This block joins a lathe tool to a quick change tool post. Sizes in mm: x from the post's centreline, y forward from its seating face, z down from the block's top.

- Post: 60° male dovetail, 55.5 wide to sharp corners at y 14, tips rounded to R1 or more; its wedge puts 10,000 N on each flank.
- Tools: square shanks 12.7 to 19.05, round bars 10 to 19.05.
- Four M10 × 30 clamp screws from above at x ±25 and ±45, y 26.5, 7,500 N each. Full thread starts 7 from the tip; keep 8 engaged over the largest tool.
- M12 × 1.25 stud at x 0, y 23, its 8.5 × 3 dog seated at z 14.5.

Cutting adds 3,000 N down and 1,200 N towards the post, 30 beyond the block's end. Expect coolant and chips. Mass 1.1 kg at most; 4,000 a year.

Clamping governs: 30,000 N prises the slot open. I mill the block from 42CrMo4 bar, harden it to 35 to 45 HRC, blacken it, then grind only flanks and lands. The dovetail floor lies 0.2 mm clear of the post.

The slot is 20.2 mm high, with its back wall 8 mm behind the screws. An 8 mm wide V-groove under the screws seats bars up to 16 mm on both slopes; larger ones rest on its front side and the wall. A 12.7 mm shank bridges it.

The 16 mm upper lip keeps 9.7 mm of screw thread engaged over a 19.05 mm shank and closes the stud's hole with 1.5 mm. At 108 × 34.5 × 54 mm the block weighs 0.96 kg, but only 4.3 mm remains between slot and dovetail, and 4.0 mm at the drilled roots; the thick blocks on either side carry most of the load.

Drilled 3.5 mm dovetail roots avoid sharp corners in the quench and let the grinding wheel run out.

The model, in OpenSCAD:

```openscad
// Body: x from the post's centreline, y from the front face back to the
// post's seating face (y = 34.5), z up from the underside (top at z = 54).

$fn = 96;
eps = 0.01;

LENGTH = 108;
THICKNESS = 34.5;
HEIGHT = 54;
EDGE = 0.6;
UPPER_LIP = 16;
SLOT_HEIGHT = 20.2;  // takes 3/4 in shanks
SLOT_DEPTH = 16;
ROOF_RADIUS = 0.8;
SEAT_RADIUS = 0.4;  // the lower corner clears a shank's broken edge
SLOT_TOP = HEIGHT - UPPER_LIP;
SLOT_FLOOR = SLOT_TOP - SLOT_HEIGHT;
TOOL_Y = SLOT_DEPTH / 2;  // the groove and the clamp screws lie in one plane
GROOVE_WIDTH = 8;
GROOVE_SLOPE = 22.5;
GROOVE_DEPTH = GROOVE_WIDTH / 2 * tan(GROOVE_SLOPE);
DOVETAIL_WIDTH = 55.5;
DOVETAIL_DEPTH = 14;
DOVETAIL_ANGLE = 60;
DOVETAIL_Y = THICKNESS - DOVETAIL_DEPTH;
FLOOR_CLEARANCE = 0.2;  // the floor is milled clear of the post and left unground
DOVETAIL_FLOOR = DOVETAIL_Y - FLOOR_CLEARANCE;
MOUTH = 43;
LIP_CHAMFER = 1;
FLANK_TOP = DOVETAIL_Y + (DOVETAIL_WIDTH - MOUTH) / 2 * tan(DOVETAIL_ANGLE);
ROOT_D = 3.5;  // drilled, for want of a radiused dovetail cutter
UNDERCUT = 0.3;
ROOT_OFF = ROOT_D / 2 - UNDERCUT;  // its centre from floor and flank
ROOT_Y = DOVETAIL_FLOOR + ROOT_OFF;
ROOT_X = DOVETAIL_WIDTH / 2 - (ROOT_Y - DOVETAIL_Y) / tan(DOVETAIL_ANGLE)
         - ROOT_OFF / sin(DOVETAIL_ANGLE);
FLANK_END_X = ROOT_X + ROOT_OFF * sin(DOVETAIL_ANGLE);
FLANK_END_Y = ROOT_Y + ROOT_OFF * cos(DOVETAIL_ANGLE);
ROOTS = [[-ROOT_X, ROOT_Y], [ROOT_X, ROOT_Y]];
SCREW_D = 10;
SCREW_INNER = 25;
SCREW_OUTER = 45;
SCREW_XS = [-SCREW_OUTER, -SCREW_INNER, SCREW_INNER, SCREW_OUTER];
HOLE_CHAMFER = 0.5;
STUD_D = 12;
STUD_PITCH = 1.25;
STUD_Y = 11.5;
STUD_CORE = 10.8;
STUD_BURIED = 14.5;  // flat-bottomed, so that the upper lip stays closed
FULL_THREAD = 10;
TAP_LEAD = 2 * STUD_PITCH;
STUD_TAPPED = FULL_THREAD + TAP_LEAD;

// Polygon symmetric about the y axis, from the points of its right half
module symmetric(half) {
    polygon(concat(half, [for (i = [len(half) - 1 : -1 : 0]) [-half[i].x, half[i].y]]));
}

module block_plan() {
    symmetric([[LENGTH / 2 - EDGE, 0], [LENGTH / 2, EDGE],
               [LENGTH / 2, THICKNESS - EDGE], [LENGTH / 2 - EDGE, THICKNESS]]);
}

// Block with all its edges chamfered
module block() {
    hull() {
        translate([0, 0, EDGE])
            linear_extrude(HEIGHT - 2 * EDGE) block_plan();
        linear_extrude(HEIGHT) offset(delta = -EDGE) block_plan();
    }
}

// Cuts a convex profile through the full height and chamfers both its ends
module chamfered_cut() {
    translate([0, 0, -eps])
        linear_extrude(HEIGHT + 2 * eps) children();
    for (end = [0, 1])
        translate([0, 0, end * HEIGHT]) mirror([0, 0, end])
            hull() {
                translate([0, 0, -2 * eps])
                    linear_extrude(eps) offset(delta = EDGE + eps) children();
                translate([0, 0, EDGE])
                    linear_extrude(eps) children();
            }
}

module dovetail() {
    // Floor and flanks
    chamfered_cut()
        symmetric([[ROOT_X, DOVETAIL_FLOOR], [FLANK_END_X, FLANK_END_Y],
                   [MOUTH / 2, FLANK_TOP]]);
    // Mouth
    chamfered_cut()
        symmetric([[MOUTH / 2, ROOT_Y], [MOUTH / 2, THICKNESS + 1]]);
    // Chamfered lips
    chamfered_cut()
        symmetric([[MOUTH / 2, THICKNESS - LIP_CHAMFER],
                   [MOUTH / 2 + LIP_CHAMFER + 1, THICKNESS + 1]]);
    // Drilled roots
    for (p = ROOTS)
        chamfered_cut() translate(p) circle(d = ROOT_D);
}

// Tool slot, and the V-groove for boring bars
module tool_slot() {
    rotate([90, 0, 90])
        linear_extrude(LENGTH + 2 * eps, center = true) {
            hull() {
                translate([-1, SLOT_FLOOR])
                    square([SLOT_DEPTH - ROOF_RADIUS + 1, SLOT_HEIGHT]);
                translate([SLOT_DEPTH - SEAT_RADIUS, SLOT_FLOOR + SEAT_RADIUS])
                    circle(SEAT_RADIUS);
                translate([SLOT_DEPTH - ROOF_RADIUS, SLOT_TOP - ROOF_RADIUS])
                    circle(ROOF_RADIUS);
            }
            polygon([[TOOL_Y - GROOVE_WIDTH / 2, SLOT_FLOOR],
                     [TOOL_Y, SLOT_FLOOR - GROOVE_DEPTH],
                     [TOOL_Y + GROOVE_WIDTH / 2, SLOT_FLOOR],
                     [TOOL_Y, SLOT_FLOOR + GROOVE_DEPTH]]);
        }
}

// Hole down from z = 0, with a 90 degree countersink
module tapped_hole(d, depth) {
    translate([0, 0, -depth])
        cylinder(h = depth + eps, d = d);
    translate([0, 0, -HOLE_CHAMFER])
        cylinder(h = HOLE_CHAMFER + eps, r1 = d / 2, r2 = d / 2 + HOLE_CHAMFER + eps);
}

difference() {
    block();
    dovetail();
    tool_slot();
    // Tapped holes: four through the upper lip, one blind for the stud
    for (x = SCREW_XS)
        translate([x, TOOL_Y, HEIGHT])
            tapped_hole(SCREW_D, UPPER_LIP + eps);
    translate([0, STUD_Y, HEIGHT]) {
        tapped_hole(STUD_D, STUD_TAPPED);
        translate([0, 0, -STUD_BURIED])
            cylinder(h = STUD_BURIED, d = STUD_CORE);
    }
}
```
